This piece joins a skateboard's steering truck to its deck. Datum: the deck's top face, straight above the axle; "inboard" is toward the board's middle.

The deck is 14 thick, with a slot 30 wide (R9 corners) that starts 87.5 inboard, and a rebate 57 wide and 4.5 deep (R6.5 corners) that starts 91.5 inboard. Both are open outward. M5 screws from above at ±20.65 across, 80 and 16.5 inboard; add the short standard pattern, 54 long, from the same inboard pair.

An M10 × 55 hexagon bolt, head 16 across flats, enters from above, its top leaning 10° inboard. Under it a 25 mm bushing bears at 67.4 inboard, 34.7 down. Bushings, steering eye, washer and locknut take 39 of the bolt. A ball cup of radius 8 sits at 10.8 inboard, 10.4 down, and opens downward along the same lean, 6 below its centre.

Proof load: 750 N with 68 Nm of lean. Wet roads. 8,000 a year.

At 8,000 a year a gravity die casting in A356, heat treated to T6, costs far less metal and milling than a solid block. Only the cup's socket and the holes are machined.

A flange 56 × 92 × 4.5 fills the rebate flush. The truck pushes it up, away from the rebate's floor, so the deck hangs on the four main screws. Beneath it a boss 29 wide passes the slot with 0.5 a side. A second housing holds the cup, and a 10 wide rib ties the two together. Everything drafts 2° downward, so the die parts simply. A 2 mm radius fills the corners where the boss, housing and rib meet the flange, because a casting with sharp corners there can tear as it cools and crack under load. At the housing's outer end the flange stands only 0.5 proud, so the radius ends at the flange's edge.

Round the boss the radius reaches 16 from the middle, but the slot's upper edge, at the rebate's floor, lies at 15. The deck's designer is asked for a 2 mm chamfer all along that edge. It clears the radius even when the plate sits 0.5 to one side, and leaves 0.9 of wood to the screw holes.

The bolt's head lies in a pocket open to the top. The pocket's draft narrows it to about 17 at the head. The hexagon measures 18.5 over its corners, so it can't turn, and the nut needs one spanner.

The seat under the head is 12 thick, because the lean moment bends it. With the 39 of the stack that makes 51, so the 55 bolt still passes through its nut. The four main screw holes are countersunk; the spare pair is plain.

The part in CadQuery (millimetres):

```python
"""Baseplate.

The origin is the middle of the axle, 71.5 below the deck's top face; z points up and y outward, so inboard is -y.
"""

import cadquery as cq

NOSE_Z = 120
FORK_R = 9
WHEEL_D = 97
AXLE_Z = WHEEL_D / 2
TRUCK_H = NOSE_Z - AXLE_Z
FLANGE_W, FLANGE_L, FLANGE_T, FLANGE_Y, FLANGE_R = 56, 92, 4.5, -45, 6
HOLES_W, HOLES_L, SPARE_L, HOLES_Y = 41.3, 63.5, 54, -80  # the standard truck patterns, long and short
TRUCK_HOLES = [(s * HOLES_W / 2, HOLES_Y + y) for s in (-1, 1) for y in (0, HOLES_L)]
SPARE_HOLES = [(s * HOLES_W / 2, HOLES_Y + SPARE_L) for s in (-1, 1)]
BOSS_W, BOSS_L, BOSS_Y, POCKET_W, POCKET_L = 29, 37, -68.5, 18.5, 30
CAST_DRAFT = 2
ROOT_R = 2  # in the corners under the flange; a 2 mm chamfer on the deck's slot clears it
RAKE = 10  # the kingpins' lean
KINGPIN_Y, EYE_Z, PIVOT_Z = (-60, -26), (35, 17), (62, 34)  # across, along and along the kingpin; the truck steers in two stages, and this part uses only the first value of each pair
KINGPIN_SEAT = 12
BUSHING_H = 11
EYE_WEB = 4
STACK = EYE_WEB / 2 + BUSHING_H
CUP_R = 8
CUP_DEPTH = 6


def raked(part):
    return part.rotate((0, 0, 0), (1, 0, 0), RAKE)


def above(z):
    """The room above a raked plane, z along the kingpins."""
    return raked(cq.Workplane("XY", origin=(0, 0, z)).box(250, 250, 100, centered=(True, True, False)))


def drafted_block(width, length, y, radius, depth):
    """A rounded block hanging from the deck, narrowing downward."""
    outline = cq.Sketch().rect(width, length).vertices().fillet(radius)
    return (
        cq.Workplane("XY", origin=(0, y, TRUCK_H))
        .placeSketch(outline)
        .extrude(-depth, taper=CAST_DRAFT)
    )


def rooted_block(width, length, y, radius, depth):
    """A drafted block with a radius in its corner under the flange."""
    z = TRUCK_H - FLANGE_T + 0.02  # a hair inside the flange, so that the radii of two blocks cross cleanly
    collar = (
        cq.Workplane("XY", origin=(0, y, z))
        .rect(width + 3 * ROOT_R, length + 3 * ROOT_R)
        .extrude(1)
    )
    corner = cq.selectors.BoxSelector(
        (-width / 2, y - length / 2, z - 0.01), (width / 2, y + length / 2, z + 0.01)
    )
    block = drafted_block(width, length, y, radius, depth).union(collar)
    return block.edges(corner).fillet(ROOT_R)


def socket(z):
    """The round-bottomed seat of a pivot cup, open downward."""
    return (
        cq.Workplane("XZ")
        .moveTo(0, z - CUP_DEPTH - 1)
        .lineTo(CUP_R, z - CUP_DEPTH - 1)
        .lineTo(CUP_R, z)
        .tangentArcPoint((0, z + CUP_R), relative=False)
        .close()
        .revolve(360, (0, 0, 0), (0, 1, 0))
    )


def kingpin_pocket():
    # its flanks keep the kingpin's head from turning
    pocket = drafted_block(POCKET_W, POCKET_L, BOSS_Y, 3, 40)
    return pocket.intersect(above(EYE_Z[0] + STACK + KINGPIN_SEAT))


def baseplate_casting():
    boss = rooted_block(BOSS_W, BOSS_L, BOSS_Y, FORK_R, 45).intersect(above(EYE_Z[0] + STACK))
    # pivot housing and rib; the housing's radius ends at the flange's outer edge
    housing = (
        rooted_block(BOSS_W - 1, 26, -12.5, 4, 30)
        .intersect(above(PIVOT_Z[0] - CUP_DEPTH))
        .intersect(drafted_block(FLANGE_W, FLANGE_L, FLANGE_Y, FLANGE_R, 45))
    )
    rib = rooted_block(10, 44, -38, 4, 30).intersect(above(PIVOT_Z[0] - CUP_DEPTH))
    flange = drafted_block(FLANGE_W, FLANGE_L, FLANGE_Y, FLANGE_R, FLANGE_T)
    return flange.union(boss).union(housing).union(rib).cut(kingpin_pocket())


kingpin_hole = (
    cq.Workplane("XY", origin=(0, KINGPIN_Y[0], EYE_Z[0] + STACK + KINGPIN_SEAT))
    .circle(5.1)
    .extrude(-(KINGPIN_SEAT + 1))
)

plate = baseplate_casting().cut(raked(socket(PIVOT_Z[0]))).cut(raked(kingpin_hole))
plate = (
    plate.faces(">Z")
    .workplane(origin=(0, 0, TRUCK_H))
    .pushPoints(TRUCK_HOLES)
    .cskHole(2 * 2.75, 2 * 5.6, 90)
)
plate = (
    plate.faces(">Z")
    .workplane(origin=(0, 0, TRUCK_H))
    .pushPoints(SPARE_HOLES)
    .hole(2 * 2.75)
)

result = plate
```
